We need the upright side plate of a tracked mower's frame, two per machine, 800 a year. Datum: floor point under the track drive axis, x forward, z up.

- Drive at (0, 240): gearbox inside and trunnion outside clamp the plate, with a 56 spigot and four M10 on a 100 circle at 45°. The gearbox is lifted in from below with its 30 mm shaft fitted.
- Deck underside: z 290 from x -505 to -225, rising to z 330 from x -171 to 215.
- Cutting head: M12 at (129, 306) and (208, 306).
- Rider's step: M10 pivot (-615, 190), 12 mm stop pin (-560, 195), M16 lock plunger (-625.5, 149).
- Guards: M8 at x -528 and -468, M6 at x -390 and -190, all z 169.
- Stop plates land outside at x -122 to -66 and x -302 to -217.

The rider puts 1,200 N up to 285 behind the pivot, shared by both sides. Stay 120 above the floor. Mud and wet.

One flat plate can carry every interface, so I laser-cut it from 5 mm S355. All holes then come from one setup and stay true to each other.

The top edge follows the deck's underside, so the deck locates itself for welding. The spigot hole is 56.4, and a 32 mm slot opens it downward; without that slot the gearbox could not come up with its 30 mm shaft in place. The bottom edge runs at z 155. Only a small lobe at the tail drops to 131, to surround the lock plunger.

A window lightens the tail from x -540 to -330 and stops 28 short of the rear stop plate's landing. At its front end the rider makes 600 N × 570 = 342 N m per side. Over strips about 95 apart that is 3.6 kN, or 32 MPa of direct stress even where an M6 hole narrows the lower strip to 112 mm².

The plate is coated, but masked where gearbox and trunnion clamp it, because paint there would creep and loosen the bolts.

CAD program (build123d, mm):

```python
"""Frame side, drawn lying flat from the brief's datum: the brief's z runs along Y here, and the thickness along Z."""

from math import acos, atan2, cos, degrees, dist, radians, sin, tan
from build123d import *

def polar(centre, radius, angle):
    return (centre[0] + radius * cos(radians(angle)), centre[1] + radius * sin(radians(angle)))


def bearing_of(a, b):
    return degrees(atan2(b[1] - a[1], b[0] - a[0]))


ORIGIN = (0, 0)
PLATE = 5
PLATE_R = 6
CLEAR = {4: 4.5, 5: 5.5, 6: 6.6, 8: 9, 10: 11, 12: 13.5}  # clearance holes, ISO 273
PLUNGER_THREAD = 16
PIN_D = 12
DECK_LOW = 290
DECK_HIGH = 330
DECK_PATH = [(-505, DECK_LOW), (-225, DECK_LOW, PLATE_R), (-171, DECK_HIGH, PLATE_R), (215, DECK_HIGH)]
FRAME_BOTTOM = 155
FRAME_OUTLINE = [(-631, 212, 15), (-631, 168), (-644, 150, 14), (-634, 131, 12), (-604, 131, 12), (-590, FRAME_BOTTOM, 10), (72, FRAME_BOTTOM, 15),
                 (106, 228, 20), (190, 282, 20), (218, 284, 8), (228, DECK_HIGH, 3), DECK_PATH[2], (*DECK_PATH[1][:2], PLATE_R + PLATE), DECK_PATH[0], (-561, 212, 8)]
FRAME_WINDOW = [(-540, 184, 6), (-330, 184, 6), (-330, 240, 6), (-492, 266, 6)]
HEAD_BOLTS = [(129, 306), (208, 306)]
BELLY_BOLTS = [(-390, 169), (-190, 169)]
TIP_BOLTS = [(-528, 169), (-468, 169)]
SPROCKET = (0, 240)
TRUNNION_SPIGOT = 56
TRUNNION_PCD = 100
PLATFORM_HINGE = (-615, 190)
PLATFORM_FOLD = 85
PLATFORM_STOP = (55, 5)
PLATFORM_LOCK = (40, -14)


def rounded(corners, closed):
    """The lines and arcs along a run of corners."""
    points, stops = [Vector(*c[:2]) for c in corners], []
    for i, corner in enumerate(corners):
        here, size = points[i], corner[2] if len(corner) > 2 else 0
        if not size or not closed and i in (0, len(corners) - 1):
            stops.append((here,))
            continue
        back, on = (points[i - 1] - here).normalized(), (points[(i + 1) % len(points)] - here).normalized()
        half = acos(back.dot(on)) / 2
        if size < 0:
            stops += [(here - back * size,), (here - on * size,)]
        else:
            stops.append((here + back * size / tan(half), here + (back + on).normalized() * size * (1 / sin(half) - 1), here + on * size / tan(half)))
    edges = []
    for i, stop in enumerate(stops):
        following = stops[(i + 1) % len(stops)][0]
        if len(stop) > 1:
            edges.append(Edge.make_three_point_arc(*stop))
        if (closed or i < len(stops) - 1) and (following - stop[-1]).length > 1e-6:
            edges.append(Edge.make_line(stop[-1], following))
    return edges


def face_of(edges):
    face = Face(Wire(edges))
    return face if face.normal_at().Z > 0 else -face


def wrap(wheels):
    """The anticlockwise path round wheels (x, z, radius); a wheel with a negative radius presses from outside."""
    runs = []
    for a, b in zip(wheels, [*wheels[1:], wheels[0]]):
        angle = bearing_of(a, b) - degrees(acos((a[2] - b[2]) / dist(a[:2], b[:2])))
        runs.append((angle, polar(a, a[2], angle), polar(b, b[2], angle)))
    edges = []
    for wheel, (arrives, _, start), (leaves, end, onward) in zip(wheels, [runs[-1], *runs], runs):
        sweep = (leaves - arrives) % 360 - 360 * (wheel[2] < 0)
        edges += [Edge.make_three_point_arc(start, polar(wheel, wheel[2], arrives + sweep / 2), end), Edge.make_line(end, onward)]
    return edges


class Outline(BaseSketchObject):
    """A closed outline through corners."""

    def __init__(self, corners, mode=Mode.ADD):
        super().__init__(face_of(rounded(corners, True)), mode=mode)


class Holes(BaseSketchObject):
    """Round holes of one diameter."""

    def __init__(self, d, centres, mode=Mode.SUBTRACT):
        super().__init__(Compound([Face(Wire.make_circle(d / 2)).moved(Location((*c[:2], 0))) for c in centres]), mode=mode)


class Slot(BaseSketchObject):
    """A straight slot between two centres."""

    def __init__(self, width, a, b, mode=Mode.SUBTRACT):
        super().__init__(face_of(wrap([(*a, width / 2), (*b, width / 2)])), mode=mode)


def circle_of(centre, pcd):
    return [polar(centre, pcd / 2, a) for a in (45, 135, 225, 315)]


PLATFORM_STOP_AT = (PLATFORM_HINGE[0] + PLATFORM_STOP[0], PLATFORM_HINGE[1] + PLATFORM_STOP[1])
PLATFORM_LOCK_AT = polar(PLATFORM_HINGE, dist(ORIGIN, PLATFORM_LOCK), bearing_of(ORIGIN, PLATFORM_LOCK) - PLATFORM_FOLD)

with BuildPart() as p:
    with BuildSketch():
        Outline(FRAME_OUTLINE)
        Outline(FRAME_WINDOW, Mode.SUBTRACT)
        Holes(TRUNNION_SPIGOT + 0.4, [SPROCKET])
        Slot(32, SPROCKET, (SPROCKET[0], FRAME_BOTTOM - 20))  # the gearmotor's shaft goes up through it
        Holes(CLEAR[10], circle_of(SPROCKET, TRUNNION_PCD))
        Holes(CLEAR[12], HEAD_BOLTS)
        Holes(CLEAR[10], [PLATFORM_HINGE])
        Holes(CLEAR[8], TIP_BOLTS)
        Holes(CLEAR[6], BELLY_BOLTS)
        Holes(PIN_D + 0.2, [PLATFORM_STOP_AT])
        Holes(PLUNGER_THREAD + 0.5, [PLATFORM_LOCK_AT])
    extrude(amount=PLATE)

result = p.part
```
